- Datum: x left, y rearward, z up, origin on the table. Twist axis: x 0, z 38. Nod axis: y −30, z 38.
- Links a robot pet's head to its body, and houses the nod servo (22.8 × 12.2 × 22.7), which hangs on a cap at x 13. Cap screws: y −36, z 38 ± 11.8, 6.4 deep.
- Turns in a 14.15 bush, y −13.05 to 0.55.
- Driven by a horn at y 11 to 12.5, reaching 14 upward, 5.3 to 3.2 wide; torque only.
- A 3 × 10 steel pin on the nod axis, outer end x −24, carries the head's right side.
- Stops: body walls at x ±11.3, y 0.9 to 2.5, at 45° twist; edges of the head's opening, radius 16.2, standing 11.0 above the axis at 30° up and 12.0 below at 25° down.
- Passes a 2 mm cable and three 0.9 mm wires.
- Loads: 70 N lengthwise; 50 N sideways at y −72.
- 20,000 yearly.

The side load settles the material: 50 N acts 59 ahead of the bush, which is 2,950 N mm. The 14 mm journal is slotted for the wires and keeps about 1,080 mm⁴, so it sees some 20 MPa. Glass-filled nylon, injection moulded, carries that and runs well in a bush.

The wires lie in a 6 mm channel on the twist axis, open to one side, so there they are laid in and not threaded. Ahead of it they leave the barrel by a window, 5.6 wide, and their ends must first be threaded through that. A shoulder and an 18 mm flange stand 13.9 apart and take push and pull, with 0.3 of end play.

The barrel, 31 across, is open at the front for the servo. Its closed side has a boss with a blind hole for the pin. Ledges 11.0 above and 12.0 below the axis stop the nod. A lug with two 45° facets lies flat on the body's walls.

Behind, a jaw holds the horn by its flanks, with 0.1 on each side, and runs past its tip. It needs the only slide.

The part in build123d (millimetres):

```python
"""Neck yoke."""

import math
from build123d import *

AXIS_Z, NOD_Y = 38, -30
NOD_RANGE = [-20, 25]
OVERRUN = 5
WALL = 1.6
PLAY = 0.2
RUNNING = 0.3
INNER_DRAFT = 1
RIB_DRAFT = 0.7
CORE_H = 68
HEAD_BACK = -18
HEAD_LEAN = NOD_RANGE[1]
PILOT_D = 1.6
CLEAR_D = 2.2
BOSS_D = 4.5
BOSS_DEEP = 5
SERVO_AXIS = 6.1
HORN_REACH = 14
HORN_ROOT = 5.3
HORN_TIP = 3.2
BARREL_R, BARREL_HALF, BARREL_GAP, SHIELD_AHEAD = 15.5, 14.6, 0.7, 6
BARREL_BORE_R = BARREL_R - WALL - PLAY
SHOULDER_Y, SHOULDER_H, LEDGE_Y = -13.2, 16, -16.5
JOURNAL_D = 14
CHANNEL_W = 6
WINDOW_X = -3
FLANGE_D = 18
FLANGE_Y = 0.7
FLANGE_T = 2
LUG_R = 16
LUG_W = 6
PADDLE_Y, PADDLE_T, PADDLE_W, JAW_H, JAW_OVER = 6.5, 2.2, 9, 4.2, 0.8  # the jaw runs on past the horn's tip
CAP_X = BARREL_HALF - WALL
CAP_SCREWS = [(-SHIELD_AHEAD, s * 11.8) for s in (1, -1)]
PIN_D = 3
PIN_DEEP = 4.2
PIN_BOSS_D = 7
PIN_BOSS_X = -18.2


def tan(degrees):
    return math.tan(math.radians(degrees))


def peg(x, y, tip, root, d):
    """A drafted boss or core, d across at its tip."""
    high = abs(root - tip)
    return Solid.make_cone(d / 2, d / 2 + high * tan(RIB_DRAFT), high, Plane((x, y, tip), z_dir=(0, 0, root - tip)))


def rib(x0, x1, y0, y1, tip, root, at=Plane.XY):
    """A drafted block with these sizes at its tip."""
    grown = 2 * abs(root - tip) * tan(RIB_DRAFT)
    with BuildPart() as block:
        for z, more in ((tip, 0), (root, grown)):
            with BuildSketch(at.offset(z)):
                with Locations(((x0 + x1) / 2, (y0 + y1) / 2)):
                    Rectangle(abs(x1 - x0) + more, abs(y1 - y0) + more)
        loft(ruled=True)
    return block.part


def across(y):
    """The plane across the twist axis at y; its normal points forward."""
    return Plane((0, y, AXIS_Z), x_dir=(1, 0, 0), z_dir=(0, -1, 0))


def beside(x):
    """The plane across the nod axis at x; its own x points rearward."""
    return Plane((x, NOD_Y, AXIS_Z), x_dir=(0, 1, 0), z_dir=(1, 0, 0))


def horn_outline(play=0, over=0):
    tip = HORN_REACH - HORN_TIP / 2
    with BuildSketch() as outline:
        Polygon((HORN_ROOT / 2 + play, 0), (HORN_TIP / 2 + play, tip), (-HORN_TIP / 2 - play, tip), (-HORN_ROOT / 2 - play, 0), align=None)
        with Locations((0, tip), (0, tip + over)):
            Circle(HORN_TIP / 2 + play)
        if over:
            with Locations((0, tip + over / 2)):
                Rectangle(HORN_TIP + 2 * play, over)
    return outline.sketch


def drafted_plate(outline, y0, y1, y_rear=None):
    """A plate across the twist axis whose faces are drafted both ways from x = 0."""
    with BuildPart() as plate:
        with BuildSketch(Plane.YZ):
            with Locations(((y0 + (y_rear or y1)) / 2, AXIS_Z)):
                Rectangle((y_rear or y1) - y0, CORE_H)
        extrude(amount=BARREL_HALF, both=True, taper=RIB_DRAFT)
        with BuildSketch(across(y1)):
            add(outline)
        extrude(amount=y1 - y0, mode=Mode.INTERSECT)
    return plate.part


def cable_way():
    """Open to -x: a channel along the journal, and a window in the barrel behind the servo's lead."""
    half, mouth = CHANNEL_W / 2, -2 * BARREL_HALF
    with BuildPart() as way:
        add(rib(SHOULDER_Y - 1 - NOD_Y, PADDLE_Y - 2 * PLAY - NOD_Y, -half, half, 0, mouth, beside(0)))
        with BuildSketch(across(PADDLE_Y - 2 * PLAY)):
            Circle(half)
        extrude(amount=PADDLE_Y - 2 * PLAY - SHOULDER_Y + 1)
        add(rib(SERVO_AXIS + PLAY / 2, SHOULDER_Y - NOD_Y, -half + PLAY, half - PLAY, WINDOW_X, mouth, beside(0)))
    return way.part


def boss_cores(d):
    """The bosses for the cap's screws are cored from -x."""
    return [peg(*at, CAP_X - BOSS_DEEP - 1, -BARREL_HALF, d).moved(beside(0).location) for at in CAP_SCREWS]


def stop_height(nod):
    """How far from the nod axis the edge of the head's notch stands, up or down, when the head has turned so far toward it."""
    radius, back = BARREL_R + BARREL_GAP, (HEAD_BACK - NOD_Y) * math.cos(math.radians(HEAD_LEAN))
    return radius * math.sin(math.acos(back / radius) + math.radians(HEAD_LEAN - nod))


floor = -BARREL_HALF + WALL
down, up = (stop_height(abs(end) + OVERRUN) for end in NOD_RANGE)
with BuildSketch() as flange:
    Circle(FLANGE_D / 2)
    Polygon((-LUG_W / 2, 0), (-LUG_W / 2, LUG_W / 2 - LUG_R), (0, -LUG_R), (LUG_W / 2, LUG_W / 2 - LUG_R), (LUG_W / 2, 0), align=None)  # the lug
with BuildSketch() as paddle:
    Circle(JOURNAL_D / 2)
    with Locations((0, (HORN_REACH + JAW_OVER + WALL) / 2)):
        SlotOverall(HORN_REACH + JAW_OVER + WALL + 1, PADDLE_W, rotation=90)
with BuildPart() as yoke:
    with BuildSketch(beside(0)):  # barrel, shoulder, and two ledges that stop the nod
        Circle(BARREL_R)
        Rectangle(SHOULDER_Y - NOD_Y, SHOULDER_H, align=(Align.MIN, Align.CENTER))
        with Locations((0, (up - down) / 2)):
            Rectangle(LEDGE_Y - NOD_Y, up + down, align=(Align.MIN, Align.CENTER))
    extrude(amount=BARREL_HALF, both=True, taper=INNER_DRAFT)
    split(bisect_by=beside(CAP_X), keep=Keep.BOTTOM)
    add(peg(0, 0, floor, BARREL_HALF, 2 * BARREL_BORE_R).moved(beside(0).location), mode=Mode.SUBTRACT)
    add(rib(-2 * BARREL_R, -SHIELD_AHEAD, -2 * BARREL_R, 2 * BARREL_R, floor, BARREL_HALF, beside(0)), mode=Mode.SUBTRACT)
    add([peg(*at, CAP_X, floor, BOSS_D).moved(beside(0).location) for at in CAP_SCREWS])
    add(peg(0, 0, PIN_BOSS_X, -BARREL_HALF, PIN_BOSS_D).moved(beside(0).location))
    with BuildSketch(across(PADDLE_Y + 1)):
        Circle(JOURNAL_D / 2)
    extrude(amount=PADDLE_Y + 2 - SHOULDER_Y)
    add(drafted_plate(flange.sketch, FLANGE_Y, FLANGE_Y + FLANGE_T))
    add(drafted_plate(paddle.sketch, PADDLE_Y, PADDLE_Y + PADDLE_T, PADDLE_Y + 2 * PADDLE_T))
    with BuildSketch(across(PADDLE_Y + PADDLE_T)):  # the jaw takes the twist servo's horn from below, by its flanks only
        add(paddle.sketch)
        add(horn_outline(PLAY / 2, JAW_OVER), mode=Mode.SUBTRACT)
        Rectangle(2 * JOURNAL_D, 2 * JOURNAL_D * 0.4, mode=Mode.SUBTRACT)
        Rectangle(2 * JOURNAL_D, JOURNAL_D, align=(Align.CENTER, Align.MAX), mode=Mode.SUBTRACT)
    extrude(amount=-JAW_H)
    add(cable_way(), mode=Mode.SUBTRACT)
    with BuildSketch(beside(CAP_X)):
        with Locations(*CAP_SCREWS):
            Circle(PILOT_D / 2)
    extrude(amount=-BOSS_DEEP - 2, mode=Mode.SUBTRACT)
    add(boss_cores(CLEAR_D), mode=Mode.SUBTRACT)
    with Locations(beside(PIN_BOSS_X).rotated((0, 180, 0))):  # the pin slips in, and lies between this floor and a rib of the head
        CounterSinkHole((PIN_D + PLAY / 2) / 2, PIN_D / 2 + RUNNING, PIN_DEEP, 90)

result = yoke.part
```
